The head of a surgical microscope tilts at the lower end of this arm; its upper end is fixed to a hanger. Datum: tilt axis (x forward, z up), and the head's middle plane for sideways distances.

- Hanger: flat face 29 mm from the middle plane. An 8 mm dowel at (-106, 187), and an M8 screw from the hanger's side at (-89, 164).
- Head: its side moves past at 60 mm.
- Tilt drive: lies between 67 and 85 mm, in an area about 119 x 52 mm from the knob's axis at (-78, 46) to round the tilt axis. A 6 mm lid closes it on the head's side and carries one shaft bearing. Three M4 screws and two 4 mm dowels hold the lid. The knob turns a screw through two mitre gears, and the screw's nut swings a lever on the head's shaft. The screw runs forward and down at 45 degrees from the knob's axis, in a block with two M3 screws and a 4 mm dowel. A 6 mm pin, 15 mm above the tilt axis, stops the lever.
- Second bearing: bush 14 mm outside, from 85 to 91 mm. Beyond it lie the shaft's end washer, 18 mm across, and a 42 mm cap.
- Knob shaft: 6 mm.

Head and accessories weigh 177 N, acting 110 mm ahead of the tilt axis. Make 500 a year.

The arm must step from the hanger's face out past the head and house the drive. That is an awkward shape to cut from solid, so it is sand-cast in A356, with 1.5 degrees of draft from a parting 66 mm out, and milled from both flanks.

It lies between 61 and 98 mm, so by the nominal sizes the head passes with 1 mm to spare. With the inner flank left as cast, like the head's side, it could rub: each can be 0.8 mm out, 1.6 mm together. So that flank has 2 mm of stock and is milled to 61 mm, flush with the lid. The head's side alone could still take 0.8 mm of the gap, so its designer is asked to cast it 0.3 mm further in, at 59.7 mm: it then reaches 60.5 mm at most and clears the arm by 0.5 mm. Only a boss at the top reaches in to the hanger. The milling stops just short of it and leaves a strip at 59 mm, out of the head's reach. The drive's pocket is 18 mm deep and leaves a floor 13 mm thick, which takes the bush and the knob shaft's bearing. The lid sinks flush into a recess.

The load acts 199 mm ahead of the M8 screw: 35 N m. Screw and dowel are 29 mm apart, so the dowel takes 1.2 kN across. About the dowel the load's lever is 216 mm, which puts 1.3 kN on the screw's side. The screw has play in the hanger's 9 mm hole, so friction must hold this: at 0.15 it asks for 9 kN of clamping, and an M8 of class 8.8 gives about 16 kN at 25 N m. The solid limb below them is about 37 x 37 mm and sees about 6 MPa, the head's sideways overhang included. It is sized for stiffness, because any spring in it shows in the picture. The milled seats share one casting, which keeps shaft, knob and screw in line.

CAD program (FreeCAD, mm):

```python
"""Tilt arm.

x points forward and z up, but the origin is not the tilt axis: that lies at x = -10, z = 43 (TILT_AT).
y = 0 is the head's middle plane, and the arm lies toward -y.
"""

import math
import FreeCAD as App
import Part
from FreeCAD import Vector

TILT_AT = (-10, 43)
CAST_DRAFT, STOCK = 1.5, 2  # sand castings
LEAD_IN = 0.5
TIGHT = 0.03
PITCH = {2: 0.4, 2.5: 0.45, 3: 0.5, 4: 0.7, 5: 0.8, 6: 1, 8: 1.25, 10: 1.5, 12: 1.75, 16: 2}
POINT = 0.5 / math.tan(math.radians(70))  # height of a drill's point over its diameter
PY = Vector(0, 1, 0)
NY = Vector(0, -1, 0)


def flank(y=0):
    """The place of a side view (x, z) at y. Pads on it grow toward -y."""
    return App.Placement(Vector(0, y, 0), App.Rotation(Vector(1, 0, 0), 90))


def bends(corners):
    """Lines and arcs through corners (x, y) or (x, y, radius)."""
    points, runs, edges = [Vector(*c[:2]) for c in corners], [], []
    for k, (corner, at) in enumerate(zip(corners, points)):
        if len(corner) < 3 or not corner[2]:
            runs.append((at, None, at))
            continue
        back, on = (points[k - 1] - at).normalize(), (points[(k + 1) % len(points)] - at).normalize()
        half = back.getAngle(on) / 2
        reach, rise = corner[2] / math.tan(half), corner[2] / math.sin(half) - corner[2]
        runs.append((at + back * reach, at + (back + on).normalize() * rise, at + on * reach))
    for k, (start, middle, end) in enumerate(runs):
        if middle is not None:
            edges.append(Part.Arc(start, middle, end).toShape())
        following = runs[(k + 1) % len(runs)][0]
        if (following - end).Length > 1e-6:
            edges.append(Part.LineSegment(end, following).toShape())
    return Part.Wire(edges)


def turn_sense(corners):
    return math.copysign(1, sum(a[0] * b[1] - b[0] * a[1] for a, b in zip(corners, corners[1:] + corners[:1])))


def inset(corners, by):
    """The same outline, smaller all round."""
    sense, points, moved = turn_sense(corners), [Vector(*c[:2]) for c in corners], []
    for k, (corner, at) in enumerate(zip(corners, points)):
        a, b = (at - points[k - 1]).normalize(), (points[(k + 1) % len(points)] - at).normalize()
        inward = Vector(-a.y - b.y, a.x + b.x, 0) * (sense * by / (1 + a.dot(b)))
        r = corner[2] if len(corner) > 2 else 0
        moved.append((at.x + inward.x, at.y + inward.y, r and max(r - math.copysign(1, a.cross(b).z * sense) * by, 0.5)))
    return moved


def pad(place, corners, depth, taper=0):
    """An outline extruded from its place, with draft."""
    if taper:
        far = bends(inset(corners, abs(depth) * math.tan(math.radians(taper))))
        far.translate(Vector(0, 0, depth))
        feature = Part.makeLoft([bends(corners), far], True, True)
    else:
        feature = Part.Face(bends(corners)).extrude(Vector(0, 0, depth))
    return feature.transformed(place.toMatrix())


def block(xs, ys, zs):
    return Part.makeBox(xs[1] - xs[0], ys[1] - ys[0], zs[1] - zs[0], Vector(xs[0], ys[0], zs[0]))


def turned(profile, at, way):
    """Corners (radius, height) revolved about an axis that runs from a point along way."""
    feature = Part.Face(bends(profile)).revolve(Vector(0, 0, 0), PY, 360)
    return feature.transformed(App.Placement(Vector(*at), App.Rotation(PY, way)).toMatrix())


def hole(at, way, d, depth, kind):
    """kind: flat, tap, ream or bore; way points out of the mouth."""
    pitch = PITCH[d] if kind == "tap" else 0
    r, core = d / 2, (d - pitch) / 2
    mouth = [(0, 0), (r + LEAD_IN, 0), (r, -LEAD_IN), (r, -depth)]
    shapes = {
        "flat": [(0, 0), (r, 0), (r, -depth), (0, -depth)],
        "tap": [(0, 0), (r, 0), (r, -depth), (core, -depth), (core, -depth - 2 * pitch), (0, -depth - 2 * pitch - POINT * 2 * core)],
        "ream": mouth + [(r - 0.1, -depth), (r - 0.1, -depth - 1), (0, -depth - 1 - POINT * (d - 0.2))],
        "bore": mouth + [(0, -depth)],
    }
    return turned(shapes[kind], at, way)


def tap(d, length, grip, seats):
    """Tapped holes, 1.5 pitches deeper than the screws reach. seats: where the heads bear; grip: what they clamp."""
    return [hole((x, y - grip, z), PY, d, length - grip + 1.5 * PITCH[d], "tap") for x, y, z in seats]


SPINDLE_D = 6
MITRE_BACK = 13
HANGER_HALF = 29
# screws: diameter, length, grip, seats
TILT_ARM_SCREW, TILT_ARM_DOWEL = (8, 65, 48, [(-99, 48 - HANGER_HALF, 207)]), (-116, -HANGER_HALF, 230)
TILT_OUTER, TILT_INNER, TILT_PARTING = -98, -61, -66
TILT_SIDE = [(-107, 59, 40), (-121, 120, 60), (-123, 200, 100), (-125, 250, 10), (-90, 250, 8), (-86, 185, 60), (-80, 143, 60), (-46, 103, 100), (-5, 79), (-10, 43), (-31, 11)]
TILT_BOSS = [(-123, 198, 6), (-87, 196, 6), (-90, 250, 8), (-125, 250, 10)]
HUB_D, TILT_KNOB_AT = 76, (-88, 89)
LEVER_ARM = 22
GEAR_PLANE = -76
GEAR_FLOOR = -85
GEAR_LID = -67
KNOB_TO_HUB = Vector(*TILT_AT) - Vector(*TILT_KNOB_AT)
SCREW_REACH = math.sqrt(KNOB_TO_HUB.Length**2 - LEVER_ARM**2)
SCREW_HEADING = math.degrees(math.atan2(KNOB_TO_HUB.y, KNOB_TO_HUB.x) - math.asin(LEVER_ARM / KNOB_TO_HUB.Length))
SCREW_PLACE = App.Placement(Vector(TILT_KNOB_AT[0], GEAR_PLANE, TILT_KNOB_AT[1]), App.Rotation(PY, -SCREW_HEADING))  # x along the screw, from the apex of the mitre gears
TILT_BUSHES = ((20, 23, 6), (12, 14, 6))
BLOCK_DOWEL, GEAR_DOWEL_D = (36, 8), 4  # takes the screw's thrust from its block
TILT_STOP_R, TILT_STOP_D = 15, 6  # a pin above the hub, in a notch of the lever


def along_screw(*corners):
    """Corners (along the screw, toward the hub) in the side view."""
    placed = []
    for s, t, *r in corners:
        at = SCREW_PLACE.multVec(Vector(s, 0, t))
        placed.append((at.x, at.z, *r))
    return placed


BLOCK_SEATS = ((22, 8), (50, 8))
SCREW_BLOCK_SCREWS = (3, 16, 11, [(x, GEAR_FLOOR + 11, z) for x, z in along_screw(*BLOCK_SEATS)])
GEAR_POCKET = along_screw((-10, -10, 5), (SCREW_REACH + 12, -10, 10), (SCREW_REACH + 21, -2, 8), (SCREW_REACH + 20, 26, 12), (SCREW_REACH + 11, 42, 14), (SCREW_REACH - 14, 42, 14), (SCREW_REACH - 28, 14, 5), (-10, 14, 5))
GEAR_LID_SIDE = along_screw((-16, -16, 10), (SCREW_REACH + 12, -12.2, 12), (SCREW_REACH + 35, 8, 24), (SCREW_REACH + 28, 54, 28), (SCREW_REACH - 20, 53, 16), (SCREW_REACH - 36, 34, 30), (-16, 22, 10))
GEAR_LID_SCREWS = (4, 12, TILT_INNER - GEAR_LID, [(x, TILT_INNER, z) for x, z in along_screw((6, 20), (SCREW_REACH + 26, 22), (SCREW_REACH - 21, 41))])
LID_DOWELS = [(x, GEAR_LID, z) for x, z in along_screw((44, 24), (SCREW_REACH + 8, 47))]  # they keep the two bushes in line


def tilt_arm_casting():
    parting, inner = flank(TILT_PARTING), TILT_INNER + STOCK
    casting = pad(parting, TILT_SIDE, TILT_PARTING - TILT_OUTER, CAST_DRAFT)
    # the rounded edge ends at this step, which the sloped cut then takes away
    step = 236
    casting = casting.cut(block((-140, -70), (TILT_OUTER - 2, -86), (step, 260)))
    rim = [e for e in casting.Edges
           if all(abs(v.Y - TILT_OUTER) < 1e-3 for v in e.Vertexes) and e.CenterOfMass.z < step - 0.01]
    casting = casting.makeFillet(8, rim)
    across = App.Placement(Vector(-140, 0, 0), App.Rotation(Vector(1, 1, 1), 120))  # a view (y, z), growing toward +x
    casting = casting.cut(pad(across, [(TILT_PARTING, 250.5), (-88, 234, 30), (TILT_OUTER - 1, 206), (-110, 260), (TILT_PARTING, 260)], 70))
    casting = casting.fuse(pad(parting, TILT_SIDE, TILT_PARTING - inner, CAST_DRAFT)).removeSplitter()
    hub_profile = [(0, 0), (HUB_D / 2 - 0.2, 0), (HUB_D / 2, inner - TILT_PARTING), (HUB_D / 2 - 1, inner - TILT_OUTER, 7), (0, inner - TILT_OUTER)]
    casting = casting.fuse(turned(hub_profile, (TILT_AT[0], inner, TILT_AT[1]), NY)).removeSplitter()
    return casting.fuse(pad(parting, TILT_BOSS, TILT_PARTING + HANGER_HALF - STOCK, CAST_DRAFT)).removeSplitter()


hub, knob = ((x, TILT_OUTER, z) for x, z in (TILT_AT, TILT_KNOB_AT))
cuts = [
    block((-130, -80), (-HANGER_HALF, 0), (190, 260)),
    block((-130, 35), (TILT_INNER, TILT_INNER + 5), (0, 192)),  # the head passes this flank; the cutter stops short of the boss
    pad(flank(TILT_INNER + 1), inset(GEAR_LID_SIDE, -0.3), TILT_INNER + 1 - GEAR_LID),
    pad(flank(GEAR_LID), GEAR_POCKET, GEAR_LID - GEAR_FLOOR),
    hole((knob[0], GEAR_FLOOR, knob[2]), PY, 18, GEAR_FLOOR - GEAR_PLANE + MITRE_BACK + 0.1, "flat"),
    hole(knob, NY, SPINDLE_D + 0.03, 12, "ream"),
    hole(hub, NY, 42, 1.5, "bore"),
    hole((hub[0], TILT_OUTER + 1.5, hub[2]), NY, 20, 5.5, "flat"),
    hole((hub[0], TILT_OUTER + 7, hub[2]), NY, TILT_BUSHES[1][1], 8, "ream"),
    hole((hub[0], GEAR_FLOOR, hub[2] + TILT_STOP_R), PY, TILT_STOP_D - TIGHT, 8, "ream"),
]
for at in [(x, GEAR_FLOOR, z) for x, z in along_screw(BLOCK_DOWEL)] + LID_DOWELS:
    cuts.append(hole(at, PY, GEAR_DOWEL_D - TIGHT, 6, "ream"))
cuts += tap(*TILT_ARM_SCREW)
cuts.append(hole(TILT_ARM_DOWEL, PY, 8 - TIGHT, 10, "ream"))
cuts += tap(*SCREW_BLOCK_SCREWS)
cuts += tap(*GEAR_LID_SCREWS)

arm = tilt_arm_casting()
for tool in cuts:
    arm = arm.cut(tool)

result = arm.removeSplitter()
Part.show(result)
```
